Behind the curved outer skin of a robot's drawer front there must be a stiff frame. It joins the skin to the bin, closes the bin's open front and holds the lock's carrier.

Datum: the bin's front plane y = 0, forward negative; x from the middle; z from the front's lower edge.
- Skin: inner face at y −43.5 and x ±243.5, corner radius 43.5, height 269.
- Bin: M4 screws from the bin side at x ±202, z 80 and 243. Once the skin is on, the other side cannot be reached.
- Lock carrier: an upright channel 42 wide and 261 high at x 203, flat against the front of this part's back, with 9 mm holes round the two bin screws that it covers. A 500 N pull on the lock must pass from it into the top and bottom of the front.
- The lock's flange, 20 × 42 at x 203, z 205, seats on the carrier from the bin side.
- Six hundred a year.

I fold a tray from 1.5 mm aluminium: a back that closes the bin, and flanges along top and bottom. Two bends suffice, because the skin closes the ends.

The flanges reach forward 43.5 mm to the skin and are cut to its corner radius, so they support its edges all the way round the curve. The back is 486 wide, leaving 0.5 a side. The lock carrier is welded to the back and ends 2.5 short of each flange, so it leads the 500 N to the back's stiff upper and lower edges instead of its thin middle.

A window 21.5 × 43.5 lets the lock's flange through to seat on the carrier. The four bin screws need threads that stay put behind a closed skin, so their holes are 5.4 mm, for M4 clinch nuts. After welding, the whole front is powder-coated.

The model, in CadQuery:

```python
"""Front pan. Here y runs from the robot's middle, so the bin's front plane lies at y -225; x and z are as in the brief."""

import cadquery as cq

CLINCH = {3: (4.2, 6.3, 1.5), 4: (5.4, 7.9, 2), 6: (8.7, 11, 4)}  # shank, body, height

WIDTH, CORNER = 490, 45
DEPTH = 540
SIDE_X, END_Y = WIDTH / 2, DEPTH / 2
FRONT_H = 269
LOCK_X = 203
LOCK_Z = 205
PANEL_T = 1.5
WEB_Y = -225
EAR_SCREW_X = 202
EAR_SCREW_Z = (80, 243)
LOCK_FLANGE = (20, 42)


def plan(inset, height):
    """The robot's outline in plan, extruded up from z 0."""
    return (
        cq.Workplane("XY")
        .rect(WIDTH - 2 * inset, DEPTH - 2 * inset)
        .extrude(height)
        .edges("|Z")
        .fillet(CORNER - inset)
    )


EAR_SCREWS = [(x, z) for z in EAR_SCREW_Z for x in (-EAR_SCREW_X, EAR_SCREW_X)]


def make_front_pan():
    nose = -END_Y + PANEL_T
    r_in = PANEL_T
    r_out = r_in + PANEL_T
    channel = (
        cq.Workplane("YZ")
        .moveTo(nose, 0)
        .lineTo(WEB_Y - r_out, 0)
        .tangentArcPoint((r_out, r_out))
        .lineTo(WEB_Y, FRONT_H - r_out)
        .tangentArcPoint((-r_out, r_out))
        .lineTo(nose, FRONT_H)
        .lineTo(nose, FRONT_H - PANEL_T)
        .lineTo(WEB_Y - r_out, FRONT_H - PANEL_T)
        .tangentArcPoint((r_in, -r_in))
        .lineTo(WEB_Y - PANEL_T, r_out)
        .tangentArcPoint((-r_in, -r_in))
        .lineTo(nose, PANEL_T)
        .close()
        .extrude(SIDE_X - PANEL_T - 0.5, both=True)
    )
    screw_holes = cq.Workplane("XZ").pushPoints(EAR_SCREWS).circle(CLINCH[4][0] / 2).extrude(END_Y)
    lock_window = (
        cq.Workplane("XZ")
        .center(LOCK_X, LOCK_Z)
        .rect(*[v + 1.5 for v in LOCK_FLANGE])
        .extrude(END_Y)
        .edges("|Y")
        .fillet(5)
    )  # the lock sits on the channel
    return channel.intersect(plan(PANEL_T, FRONT_H)).cut(screw_holes).cut(lock_window)


result = make_front_pan()
```
